We need a tray between the battery and the electronics of a small quadcopter. Heights are from the ground, y is rearward from the rotors' middle, all in mm.

The battery slides in below from the tail: 34.8 wide, top at z 45.3, home between y −36.5 and 46. It may arrive a little high. Loose motor wires rise on both sides and must not reach it.

Above lies a main board, 35 × 90 × 0.8, underside z 48.9, with 1.4 × 4 screws at (±14.5, −42) and (±7, 35). A switch on it at y −25.5 is pressed with 1.6 N. A battery plug, 12.6 wide, hangs from it between y −43.8 and −31 and is pushed forward at each battery change. A GPS module sits at z 53.9, with the same screws, on points (10.7, −8.7) and (−10.7, 12.7); the main board has 3.8 mm holes there for its posts to pass.

Supports for this part, which take 1.4 × 5 screws: (±25, −44) at z 45.6 and (±21.1, 20.4) at z 24.3. Yearly need: 60,000.

Loads are light and mass matters, so this is a 1 mm ABS plate with windows in it, injection moulded. It lies at z 45.6, 0.3 mm over the battery.

Thin walls hang from both sides and keep the wires out of the battery's way. The rear pair reaches down to the lower supports and carries their screw lugs. At the mouth a ramped hood gathers a battery that comes in high, and a bulkhead above it shuts off the electronics.

The plug passes through an opening whose front edge stands 0.2 mm ahead of it, so the plate stops a hard push at a battery change before the solder joints bend far. A short rib props the board under the switch. A 2.5 mm deep beam and small ribs stiffen the front lugs.

Board bosses and GPS posts rise from the plate, the walls hang from it, and all draw straight up or down.

The part in FreeCAD (millimetres):

```python
"""Deck."""

import math
import FreeCAD as App
import Part
from FreeCAD import Vector

WALL = 1.2  # the rear lugs, and the floor of the aircraft's body
DRAFT = 0.7  # ribs and posts; the hanging walls have 0.55
SMALL_PILOT = 1.1
SMALL_CLEAR = 1.6
SMALL_BOSS = 3.2
CHIN = 34.8  # underside of the body's front floor; the front walls end level with its top
CHIN_TOP = CHIN + WALL
BUTTON_Y = -25.5
PACK_W = 34.8
PACK_TOP = 45.3
BAY_X, BAY_SNUG = PACK_W / 2 + 0.3, PACK_W / 2 + 0.15  # the bay closes on the battery's nose before the plug's blades enter it
BAY_FLARE, BAY_MOUTH, BAY_TAPER = 37.5, 41.4, (-28, -21)
GUIDE_TOP = 24
DECK_Z = PACK_TOP + 0.3
DECK_T = 1
DECK_TOP, DECK_X = DECK_Z + DECK_T, BAY_X + DECK_T
DECK_EAR, DECK_FOOT, DECK_FOOT_Z = (25, -44), (21.1, 20.4), GUIDE_TOP + 0.3
HOOD_RISE, BULKHEAD_TOP = 3, 55.2  # over the bay's mouth
MAIN_Z = 48.9
MAIN_SCREWS = [(14.5, -42), (-14.5, -42), (7, 35), (-7, 35)]
PLUG_Y = -41.3
GPS_Y = 2
GPS_Z = 53.9
GPS_POST_D = 3.4
GPS_POSTS = [(10.7, GPS_Y - 10.7), (-10.7, GPS_Y + 10.7)]


def tan(degrees):
    return math.tan(math.radians(degrees))


def both(half):
    """The corners of a symmetric outline from those of its +x half."""
    return [*half, *((-p[0], *p[1:]) for p in reversed(half) if p[0])]


def sides(x, y):
    return [(x, y), (-x, y)]


def oblong(x0, x1, y0, y1, r=0):
    return [(x0, y0, r), (x1, y0, r), (x1, y1, r), (x0, y1, r)]


def polygon(points):
    return Part.Face(Part.makePolygon([*points, points[0]]))


def placed(shape, spots):
    """Copies of a shape at these spots (x, y)."""
    return [shape.translated(Vector(x, y, 0)) for x, y in spots]


def post(d, z0, z1, draft=DRAFT):
    """A boss or a cored hole, d across at z1 and wider toward its root at z0."""
    height, foot, way = abs(z1 - z0), Vector(0, 0, z0), Vector(0, 0, z1 - z0)
    if draft:
        return Part.makeCone(d / 2 + height * tan(draft), d / 2, height, foot, way)
    return Part.makeCylinder(d / 2, height, foot, way)


def drafted(corners, z0, z1, lean, at=None):
    """A prism on anticlockwise corners (x, y, radius) that hold at height at. Its walls lean inward by lean degrees
    as they rise; lean is one number, or one for each side. Sides that meet in a radius lean alike."""
    n, at = len(corners), z0 if at is None else at
    lean = lean if isinstance(lean, (list, tuple)) else [lean] * n
    spots = [Vector(c[0], c[1], 0) for c in corners]
    ways = [(spots[(i + 1) % n] - spots[i]).normalize() for i in range(n)]
    inward = [Vector(-w.y, w.x, 0) for w in ways]
    shifts = [[(z - at) * tan(lean[i]) for i in range(n)] for z in (z0, z1)]
    rings = ([], [])
    for i in range(n):
        a, b = ways[i - 1], ways[i]
        turn = math.atan2(a.cross(b).z, a.dot(b))
        given, hand = corners[i][2] if len(corners[i]) > 2 else 0, math.copysign(1, turn)
        radii = [given - hand * (s[i] + s[i - 1]) / 2 for s in shifts]
        radii = radii if given and min(radii) > 0.15 else (0, 0)
        for ring, s, z, r in zip(rings, shifts, (z0, z1), radii):
            p = spots[i] + Vector(0, 0, z) + inward[i - 1] * s[i - 1] + a * ((s[i] - s[i - 1] * math.cos(turn)) / a.dot(inward[i]))
            reach = r * abs(math.tan(turn / 2))
            start, end = p - a * reach, p + b * reach
            centre = start + inward[i - 1] * (hand * r)
            arc = None
            if r:
                middle = centre + (p - centre).normalize() * r
                arc = Part.Arc(start, middle, end).toShape()
            ring.append((start, end, arc, centre, turn))
    faces = []
    for ring in rings:
        edges = []
        for i, (start, end, arc, centre, turn) in enumerate(ring):
            if arc is not None:
                edges.append(arc)
            edges.append(Part.LineSegment(end, ring[(i + 1) % n][0]).toShape())
        faces.append(Part.Face(Part.Wire(edges)))
    for i, (low, high) in enumerate(zip(*rings)):
        faces.append(polygon([low[1], rings[0][(i + 1) % n][0], rings[1][(i + 1) % n][0], high[1]]))
        if low[2] is not None:
            side = Part.LineSegment(low[0], high[0]).toShape()
            faces.append(side.revolve(low[3], Vector(0, 0, math.copysign(1, low[4])), abs(math.degrees(low[4]))))
    return Part.Solid(Part.Shell(faces))


def rib(x0, x1, y0, y1, z0, z1):
    """A drafted rib that has these sizes at its tip z1 and its root at z0."""
    return drafted(oblong(x0, x1, y0, y1), min(z0, z1), max(z0, z1), DRAFT if z1 > z0 else -DRAFT, at=z1)


def across(points, x0, x1):
    """A side profile (y, z) drawn out from x0 to x1."""
    return polygon([Vector(x0, y, z) for y, z in points]).extrude(Vector(x1 - x0, 0, 0))


def pair(shape):
    return [shape, shape.mirror(Vector(0, 0, 0), Vector(1, 0, 0))]


def deck_plan():
    x, y = DECK_EAR
    return both([(x + 2.4, y - 2.6, 2.3), (x + 2.4, y + 2.6, 2.3), (DECK_X, y + 2.6, 1), (DECK_X, BAY_FLARE, 0)])


def bay_walls(inner=0, outer=DECK_T):
    """The left walls that hang from the deck between the pack and the arms' wires, with their faces these distances from the bay's side."""
    (y0, y1), flare, top = BAY_TAPER, 0.6, DECK_TOP + HOOD_RISE
    front = [(BAY_SNUG + inner, -39), (BAY_X + outer, -39), (BAY_X + outer, y1), (BAY_X + inner, y1), (BAY_SNUG + inner, y0)]
    y2 = DECK_FOOT[1] - 2.8
    rear = [(BAY_X + inner, y2), (BAY_X + outer, y2), (BAY_X + outer, BAY_FLARE), (BAY_X + outer + flare, BAY_MOUTH), (BAY_X + inner + flare, BAY_MOUTH), (BAY_X + inner, BAY_FLARE)]
    return [drafted(front, CHIN_TOP, top, [-0.55, 0.55, -0.55, -0.55, -0.55], at=DECK_Z),
            drafted(rear, DECK_FOOT_Z, top, [-0.55, 0.55, 0.55, -0.55, -0.55, -0.55], at=DECK_Z)]


def under_hood():
    """The ramp that gathers a pack which comes in too high."""
    return across([(BAY_FLARE - 0.5, DECK_Z), (BAY_MOUTH + 1, DECK_Z), (BAY_MOUTH + 1, DECK_Z + HOOD_RISE + 0.7)], -DECK_X, DECK_X)


x, y = DECK_FOOT
deck = drafted(deck_plan(), DECK_Z, DECK_TOP, 0.55)
# The hood over the bay's mouth, and the bulkhead that shuts off the boards
hood = [(BAY_FLARE - 1.2, DECK_Z), (BAY_MOUTH, DECK_Z), (BAY_MOUTH - 0.1, BULKHEAD_TOP), (BAY_MOUTH - 1.1, BULKHEAD_TOP),
        (BAY_MOUTH - 1.2, DECK_TOP + HOOD_RISE - 0.6), (BAY_FLARE - 1.2, DECK_TOP - 0.2)]
deck = deck.fuse(across(hood, -20, 20).common(drafted(oblong(-DECK_X, DECK_X, 0, 50), DECK_Z, BULKHEAD_TOP, 0.55))).removeSplitter()
deck = deck.cut(under_hood())

over = across([(-50, DECK_TOP), (BAY_FLARE - 0.9, DECK_TOP), (BAY_MOUTH, DECK_TOP + HOOD_RISE), (BAY_MOUTH, 60), (-50, 60)], -30, 30)
parts = []
for wall in bay_walls():
    parts += pair(wall.cut(over))
parts += pair(drafted([(BAY_X + 0.5, y - 2, 0), (x + 2, y - 2, 1.9), (x + 2, y + 2, 1.9), (BAY_X + 0.5, y + 2, 0)], DECK_FOOT_Z, DECK_FOOT_Z + WALL, 1))
parts += pair(rib(BAY_X - 0.9, BAY_X, DECK_EAR[1] - 2, 30, DECK_TOP - 0.2, MAIN_Z - 0.4))
for edge in (DECK_EAR[1] - 2, DECK_EAR[1] + 2):  # stiffen the ears
    parts += pair(rib(MAIN_SCREWS[0][0] + 1, DECK_EAR[0], edge - 0.5, edge + 0.5, DECK_TOP - 0.2, MAIN_Z - 0.4))
parts.append(rib(2.5 - DECK_EAR[0], DECK_EAR[0] - 2.5, DECK_EAR[1] - 2.2, DECK_EAR[1] - 1.1, DECK_Z + 0.2, DECK_Z - 2.5))  # a beam from ear to ear
parts += placed(post(SMALL_BOSS + 0.2, DECK_TOP - 0.2, MAIN_Z), MAIN_SCREWS)
parts += placed(post(GPS_POST_D - 0.2, DECK_TOP - 0.2, GPS_Z), GPS_POSTS)
parts.append(rib(-1.5, 1.5, BUTTON_Y - 0.5, BUTTON_Y + 0.5, DECK_TOP - 0.2, MAIN_Z))  # props the board under the switch
deck = deck.multiFuse(parts).removeSplitter()


def window(width, length, r):
    """A cutter with rounded corners that goes through the deck."""
    return drafted(oblong(-width / 2, width / 2, -length / 2, length / 2, r), DECK_FOOT_Z - 1, MAIN_Z + 1, 0)


holes = placed(post(SMALL_PILOT, GPS_Z + 1, GPS_Z - 3.8, 0), GPS_POSTS)
holes += placed(post(SMALL_CLEAR, DECK_FOOT_Z - 1, MAIN_Z + 1, 0), [*sides(*DECK_EAR), *sides(*DECK_FOOT)])
holes += placed(post(SMALL_PILOT, DECK_FOOT_Z - 1, MAIN_Z + 1, 0), MAIN_SCREWS)
holes += placed(window(13, 13.8, 0.3), [(0, PLUG_Y + 4.2)])  # its front edge backs the battery plug
holes += placed(window(13, 12, 1.5), [(0, -17), (0, -3), (0, 11), (0, 25)])
holes += placed(window(7.4, 12, 1.5), [*sides(12, -32), *sides(12, -18), *sides(12, 2), *sides(12, 26)])
holes += placed(window(7.4, 5, 1.5), [(12, 14), (-12, -8)])
deck = deck.cut(holes)

result = deck
Part.show(result)
```
